A hand prosthesis turns on its forearm against friction, and this piece fills the 10 mm between the forearm's fixed steel ring (47 mm outside, 28 mm bore) and the 49 mm shoulder of the hand's wrist plug. It sits on the plug's 24.9 mm spigot, turns with the hand by a 2 mm pin that stands 6 mm out of the shoulder at 18 mm radius, and is pressed on the ring with 200 N. The wrist should slip at 1 to 2 N m in all, about half of it here, and the outside is seen and touched daily; 60 a year.

The friction wanted here sets the rubbing radius. A rim from 39 to 43.9 mm in diameter has a mean radius of about 21 mm. With 200 N and friction of 0.15 to 0.25, which takes a thin film of grease, it gives 0.6 to 1.0 N m, at a pressure of only 0.6 MPa. Dry, the anodised rim would rub on the steel at about 0.4 or more and hold 1.7 N m or more by itself, so it is greased at assembly.

Inside the rim the face is relieved by 0.4 mm, so contact stays at that radius. The pin's hole opens in the relieved part and doesn't cut the rubbing face.

I turn it from 6061. Rim, bore and outside come from one chucking, so they are true to each other. The bore has about 0.1 mm of play on the spigot, so it is the back face, pressed on the shoulder, that squares the rim; I face it in a second chucking, parallel to the rim within 0.02 mm. Bare aluminium would gall on the steel ring, so the piece is hard anodised, which also makes it black.

The outside is 44.5 mm, which leaves the ring's edge showing. The pin's hole is reamed 0.03 mm over the pin, for a slide fit, and the bore's edge is chamfered toward the shoulder. The hole is plugged while the piece is anodised: a coat of 0.05 mm grows outward by half its thickness, which would narrow the hole by 0.05 mm and keep the pin out.

The part in build123d (millimetres):

```python
"""Wrist collar. Turns with the hand and rubs on the ring's flange with its rim."""

from build123d import *

RUN = 0.03  # a reamed eye is so much over its bought pin
LINK_PIN = 2
COLLAR_D, COLLAR_LENGTH, COLLAR_RIM, COLLAR_RELIEF = 44.5, 10, 39, 0.4
SPIGOT_D = 25
KEY_R = 18  # the pin that keys the collar to the plug


def across(x):
    """The plane across the arm at x: y to the right, z up, facing the fingers."""
    return Plane.YZ.offset(x)


def spun(corners):
    """A turned solid about x through corners (x, diameter)."""
    return Solid.revolve(Face(Wire.make_polygon([(x, d / 2) for x, d in corners])), 360, Axis.X)


def collar_profile():
    return [(COLLAR_RELIEF, SPIGOT_D), (COLLAR_RELIEF, COLLAR_RIM), (0, COLLAR_RIM), (0, COLLAR_D - 0.6), (0.3, COLLAR_D), (COLLAR_LENGTH, COLLAR_D),
            (COLLAR_LENGTH, SPIGOT_D + 0.8), (COLLAR_LENGTH - 0.4, SPIGOT_D)]


with BuildPart() as collar:
    add(spun(collar_profile()))
    with Locations(across(0) * Pos(0, KEY_R)):
        Cylinder((LINK_PIN + RUN) / 2, 3 * COLLAR_LENGTH, mode=Mode.SUBTRACT)

result = collar.part
```
